When air fails, a toggle keeps a gripper's jaw locked. A worker must be able to push the toggle's link back with a punch, at up to 500 N, and free the bag. Design the piece that passes that push through the housing wall. Depths are from the housing's outer face, along the push. A 6 mm square hole runs from 0 to 1.1 mm, a 9 mm round bore to 10.3 mm, and a 6 mm square hole again to 11.6 mm. The link's rounded head waits at 12.0 mm and must go back at least 7 mm. The closing link has to push the piece out again, and it must never fall out. The housing parts along this axis. 200 a year, in bag dust.

The housing opens along the axis, so the pin can be laid in and trapped by a collar; no clip is needed. The shank is 5.8 mm in the 6 mm square holes. The collar is 8.6 mm in the 9 mm bore, which guides it.

At rest the pin is flush with the outer face and 11.8 mm long, so its tip stands 0.2 mm off the link and doesn't rub. The collar is 1.2 mm thick and sits just behind the outer wall. It travels 8 mm before it meets the inner wall, and the link goes back 7.8 mm.

At 500 N the shank sees 500 / 26.4 = 19 MPa. The punch's blows matter more, so I use 42CrMo4. It is turned in one piece and blackened, with 0.4 mm chamfers at both ends.

The part in CadQuery (millimetres):

```python
"""Release pin. Along z from the tip that meets the link's head."""

import cadquery as cq

LEAD_IN = 0.4
LEVER = 24
OVER_CENTRE = 1  # the rod's pin stands this far past dead centre
KNEE_X = LEVER + OVER_CENTRE
LINK_R = 8
NOSE_X = 45
RELEASE_D = 5.8
RELEASE_COLLAR = 8.6
RELEASE_COLLAR_T = 1.2
RELEASE_ROOM = (34.7, 43.9, 9)
RELEASE_X = KNEE_X + LINK_R + 0.2  # its tip; pushed in, it tilts the link 13 degrees back, where a bag's weight overcomes pins and seals

length = NOSE_X - RELEASE_X
collar = length - (NOSE_X - RELEASE_ROOM[1])
pin = (
    cq.Workplane("XY")
    .circle(RELEASE_D / 2)
    .extrude(length)
    .edges("%CIRCLE")
    .chamfer(LEAD_IN)
)
pin = pin.union(
    cq.Workplane("XY", origin=(0, 0, collar - RELEASE_COLLAR_T))
    .circle(RELEASE_COLLAR / 2)
    .extrude(RELEASE_COLLAR_T)
)

result = pin
```
